This is the lower half of a pool cleaner's dry box, used 2.5 m deep. Sizes are from mid-width, y forward, z up from the pool floor. A lithium pack, 202 x 58 x 42 mm, lies across it at y 19. Two gearmotors, 96 mm long, 37 thick at the gearbox and 36 behind it, face outward at x ±119 with output axes at y 76, z 72, 7 mm ahead of their bodies' middle. Their 12 mm noses are 9 mm long, and each 8 mm shaft goes out through a 16 x 5 bearing and an 18 x 5 lip seal; nose and bearing must be in line. Each gearmotor has a sheet bracket, screwed down at x ±109, y 32, z 33, and a strap over the pack is screwed down at x ±112, y 9, z 32. A flat-faced cover closes the box at z 110 over an opening 251 x 114 mm, from y -13. It hangs on the chassis's supports at x ±126, y -33 and 120, z 106; the rear two have spigots 6.4 mm thick and 1.5 high. Keep above z 17.3 and 46 mm from the brush's axis at y 134.5, z 40. A cell fault must not set it alight. 30,000 a year.

The lithium pack asks for a flame-retardant grade, so I mould the tub in PC-ABS V0, 3.2 mm thick. At 2.5 m the water presses with 0.0245 MPa. Over the plain floor, 89 mm across, that gives 0.0245 x 89² / (2 x 3.2²) = 9.5 MPa. The plain front wall, 87.4 mm up its slope to the flange and 3.09 thick, gets 9.8 MPa; ribs stiffen the rear wall. The front wall slopes back from y 101 to 77.5 at the floor, clear of the brush.

A flange round the mouth has a groove 3.8 wide and 2.3 deep for a 3 mm cord, and sixteen screw bosses close outside it.

Moulded bores would not line up well enough for the shafts. The seats are therefore moulded small and bored in one line: 12.03 mm for the gearbox's nose and 15.95 for the bearing, a press fit. The lip seal presses in from outside. Cradles carry the motors' rear halves, and the brackets, screwed to bosses, hold their gearboxes. Low stops on the floor keep the pack from sliding; the strap, screwed to two more bosses, holds it down.

CAD program (build123d, mm):

```python
"""Box tub."""

import math
from build123d import *

SIDES = (1, -1)
DRAFT, PIN_DRAFT = 1, 0.55
PILOT_4, CLEAR_4, BOSS_4 = 3.3, 4.4, 8.4
WHEEL_Y, AXLE_Z = 114, 72
MODULE = 2
RING_TEETH = 50
PINION_TEETH = 12
MESH_R = MODULE * (RING_TEETH - PINION_TEETH) / 2
PINION_Y = WHEEL_Y - MESH_R
SPIGOT_D, SPIGOT_H = 6.4, 1.5  # on the rear posts, for the box's ears
BOX = [(125.5, -13, 12), (125.5, 101, 12)]  # inside, at the seal
BOX_T = 3.2
BOX_FLOOR_Z = 21.5
BOX_Z = 110
BOX_FOOT_Y = 77.5
FLANGE_W = 14.5
FLANGE_T = 4
SEAL_AT = 3.7
BOX_SCREWS = [(x, y) for x in (-104, -52, 0, 52, 104) for y in (-23, 111)] + [(s * 135.5, y) for s in SIDES for y in (4, 49, 94)]
BOX_EARS = [(s * 126, y) for s in SIDES for y in (-33, 120)]
BOX_PEGS, PEG_D = [(91, -22.5), (-91, 110.5)], 4
MOTOR_D = 37
MOTOR_OFFSET = 7
BEARING_X = 129
BEARING_SEAT_D = 15.95
BOSS_X = 140
NOSE_SEAT_D = 12.03
BRACKET_Z = 33
BRACKET_SCREW = (109, 32)
PACK, PACK_Y, PACK_PLAY = (202, 58, 42), 19, 0.3  # its largest size: 3 x 3 x 2 cells of 18.4 x 65.2, strips, wrap and a protection board 4 thick
CLAMP_X = 112
CLAMP_Y = 9
CLAMP_Z = 32


def tan(degrees):
    return math.tan(math.radians(degrees))


def both(half):
    """The corners of a symmetric outline, from those of its right half."""
    return [*half, *[(-x, *rest) for x, *rest in reversed(half)]]


def oblong(w, l, r=0, at=(0, 0)):
    return [(at[0] + i * w / 2, at[1] + k * l / 2, r) for i, k in ((1, -1), (1, 1), (-1, 1), (-1, -1))]


def runs(corners, grow=0, z=0):
    """The straights (two points) and arcs (three) through corners (x, y, radius), anticlockwise, grown outward."""
    points, bends = [Vector(c[0], c[1], z) for c in corners], []
    for k, corner in enumerate(corners):
        a, b = (points[k] - points[k - 1]).normalized(), (points[(k + 1) % len(points)] - points[k]).normalized()
        turn = math.atan2(a.cross(b).Z, a.dot(b))
        out = Vector(a.Y + b.Y, -a.X - b.X).normalized()
        tip, r = points[k] + out * (grow / math.cos(turn / 2)), corner[2] if len(corner) > 2 else 0
        r = r and math.copysign(r, turn) + grow
        lead = r * math.tan(turn / 2)
        bends.append((tip - a * lead, tip - out * (r / math.cos(turn / 2) - r), tip + b * lead) if r else (tip,))
    return [run for bend, after in zip(bends, bends[1:] + bends[:1]) for run in (bend, (bend[-1], after[0])) if len(run) > 1]


def outline(corners, grow=0, z=0):
    return Wire([Edge.make_line(*run) if len(run) == 2 else Edge.make_three_point_arc(*run) for run in runs(corners, grow, z)])


def prism(corners, z0, z1, draft=0, grow=0):
    """An outline at z0, drawn to z1 and narrowing that way by the draft; its faces are planes and cones."""
    ends = [(corners, grow, z0), (corners, grow - abs(z1 - z0) * tan(draft), z1)]
    faces = [Face(outline(*end)) for end in ends]
    if not draft:
        return Solid.extrude(faces[0], (0, 0, z1 - z0))
    for near, far in zip(*[runs(*end) for end in ends]):
        if len(near) == 2:
            faces.append(Face(Wire.make_polygon([*near, *far[::-1]])))
        else:
            arc = Edge.make_three_point_arc(*near)
            axis = Axis(arc.arc_center, (near[1] - near[0]).cross(near[2] - near[1]))
            faces.append(Face.revolve(Edge.make_line(near[0], far[0]), math.degrees(arc.length / arc.radius), axis))
    return Solid(Shell(faces))


def across(corners, x0, x1, draft=0, grow=0):
    """The same for an outline in y and z, drawn along x."""
    return Plane.YZ * prism(corners, x0, x1, draft, grow)


def rod(start, end, d, draft=0):
    """A round of diameter d at its start that narrows toward its end by the draft."""
    way = Vector(end) - Vector(start)
    plane = Plane(start, z_dir=way)
    if not draft:
        return Solid.make_cylinder(d / 2, way.length, plane)
    return Solid.make_cone(d / 2, d / 2 - way.length * tan(draft), way.length, plane)


def post(at, z0, z1, d, draft=0):
    return rod((*at, z0), (*at, z1), d, draft)


def peg(at, x0, x1, d, draft=0):
    return rod((x0, *at), (x1, *at), d, draft)


def paired(*solids):
    """Solids of the right side, with their mirror images."""
    return [*solids, *[s.mirror(Plane.YZ) for s in solids]]


def cut(*solids):
    add(list(solids), mode=Mode.SUBTRACT)


def turned(*corners):
    """A solid of revolution about z, from its section (r, z)."""
    return Solid.revolve(Plane.XZ * Face(outline(corners)), 360, Axis.Z)


def tub_form(t=0):
    """The box's lower half, t outside its inner face."""
    (x, rear, r), _ = BOX
    foot = both([(x - 1.6, rear + 1.6, r), (x - 1.6, BOX_FOOT_Y - 0.27 * t, r)])
    return Solid.make_loft([outline(foot, t, BOX_FLOOR_Z - t), outline(both(BOX), t, BOX_Z)], ruled=True)


def shaft_seat(stock=0):
    """Right side: seats for the gearbox's nose and the bearing, bored in line after moulding, and for the 18 mm lip seal."""
    x, pilot, r = BEARING_X, (NOSE_SEAT_D - stock) / 2, (BEARING_SEAT_D - stock) / 2
    bore = turned((0, 120), (pilot, 120), (pilot, x), (r, x), (r, x + 5 - (8.5 - r)), (8.5, x + 5), (8.88, x + 5), (8.88, BOSS_X - 1), (9.5, BOSS_X), (0, BOSS_X))
    return Pos(0, PINION_Y, AXLE_Z) * Rot(0, 90, 0) * bore


stock = 0

shaft, low = (PINION_Y, AXLE_Z), BOX_Z - FLANGE_T
posts = [(BRACKET_SCREW, BRACKET_Z), ((CLAMP_X, CLAMP_Y), CLAMP_Z)]
end, side = PACK[0] / 2 + PACK_PLAY, PACK[1] / 2 + PACK_PLAY
with BuildPart() as tub:
    add(tub_form(BOX_T))
    add([prism(both(BOX), BOX_Z, low, DRAFT, FLANGE_W), *[prism(oblong(15, 28, 7, (x, y - math.copysign(7, y))), BOX_Z, low, DRAFT) for x, y in BOX_EARS]])
    add([post(at, low, BOX_Z - 15, BOSS_4 + 0.2, DRAFT) for at in BOX_SCREWS])
    add(paired(peg(shaft, 118, BOSS_X, 24.4, DRAFT)))
    # Ribs hold the long rear wall against the water's pressure
    rib = lambda x: across([(-11, 24), (-11, low + 1), (-25, low + 1), (-17, 24)], x - 1.5, x + 1.5) & prism(oblong(2.6, 40, at=(x, -20)), low + 1, 24, PIN_DRAFT)
    add(paired(rib(26), rib(78)))
    cut(tub_form(), prism(both(BOX), BOX_Z - 2.3, BOX_Z, 0, SEAL_AT + 1.9) - prism(both(BOX), BOX_Z - 2.3, BOX_Z, 0, SEAL_AT - 1.9))
    cut(*[post(at, BOX_Z, BOX_Z - 13, PILOT_4, PIN_DRAFT) for at in BOX_SCREWS], *[post(at, low, BOX_Z, CLEAR_4) for at in BOX_EARS])
    cut(*paired(shaft_seat(stock)))
    # Two pegs locate the cover; the rear ears sit on the chassis's spigots
    add([Pos(*at, BOX_Z) * turned((0, 0), (PEG_D / 2, 0), (PEG_D / 2 - 0.03, 2.5), (PEG_D / 2 - 0.8, 3.8), (0, 3.8)) for at in BOX_PEGS])
    cut(*[post(at, low, low + SPIGOT_H + 0.1, SPIGOT_D + 0.1, 8) for at in BOX_EARS if at[1] < 0])
    # Bosses for brackets and clamp, cradles for the motors, stops for the pack
    add(paired(*[post(at, z, BOX_FLOOR_Z - 1, BOSS_4, -DRAFT) for at, z in posts]))
    cradle = prism(oblong(2.6, 22, at=(50, PINION_Y - MOTOR_OFFSET - 3)), BOX_FLOOR_Z - 1, AXLE_Z - 12, 0.6) - peg((PINION_Y - MOTOR_OFFSET, AXLE_Z), 40, 60, MOTOR_D - 0.9)
    stops = [prism(oblong(2, 12, at=(end + 1, PACK_Y + s * 21)), BOX_FLOOR_Z - 1, 29, DRAFT) for s in SIDES]
    stops += [prism(oblong(20, 2, at=(25, PACK_Y + side + 1)), BOX_FLOOR_Z - 1, 29, DRAFT), prism(oblong(2, 3, at=(25, PACK_Y - side - 1.5)), BOX_FLOOR_Z - 1, 29, DRAFT)]
    add(paired(cradle, *stops))
    cut(*paired(*[post(at, z, z - 11.5, PILOT_4, PIN_DRAFT) for at, z in posts]))

result = tub.part
```
